- Job: keeps a slide switch in its pocket when a child pushes on the lever from outside.
- Datum: the middle of the switch's back, which is level with the tops of two moulded bosses at 11 mm to either side.
- The switch measures 12.7 x 6.9 mm. Three pins, each 1.2 x 0.4 mm, stand 3.2 mm out of its back in a row, 4.7 mm apart; leads are soldered to them afterwards.
- Walls of the battery bays run along both sides, 5.8 mm from the row of pins.
- Load: 30 N on the lever, straight into the strap.
- Dry, inside a toy, near the cells.
- Quantity: 100,000 a year.

A push of 30 N bends the strap between its two screws, 22 mm apart. With the load spread over the switch's length, the moment in the middle is 15 x (11 - 3.2) = 117 N mm.

The pins need a way through, so a slot of 11.6 x 3 mm runs along the middle. The strap is 9.2 mm wide, which leaves 6.2 mm of material beside the slot and 1.2 mm of room to each wall. At 2 mm thickness the stress is 117 / (6.2 x 4 / 6) = 28 N/mm2, which ABS bears. At 1.5 mm it would be 50, too much. A thicker strap would bury the pins; this one leaves 1.2 mm of them for solder.

It is a flat moulding with rounded corners and two 2.5 mm holes for 2.2 mm tapping screws. Being plastic, it can't short the pins.

The part in build123d (millimetres):

```python
"""Switch strap. Holds the slide switch in its pocket against a push on the lever; z = 0 lies on the two bosses."""

from build123d import *

WALL = 2.0
SMALL_SCREW = 2.2
SWITCH_SCREW_X = 11
STRAP_WIDE = 9.2
SLIDE_PITCH = 4.7

with BuildPart() as strap:
    with BuildSketch():
        RectangleRounded(2 * SWITCH_SCREW_X + 6.5, STRAP_WIDE, 2.5)
        RectangleRounded(2 * SLIDE_PITCH + 2.2, 3, 0.5, mode=Mode.SUBTRACT)
        with GridLocations(2 * SWITCH_SCREW_X, 0, 2, 1):
            Circle(SMALL_SCREW / 2 + 0.15, mode=Mode.SUBTRACT)
    extrude(amount=WALL)

result = strap.part
```
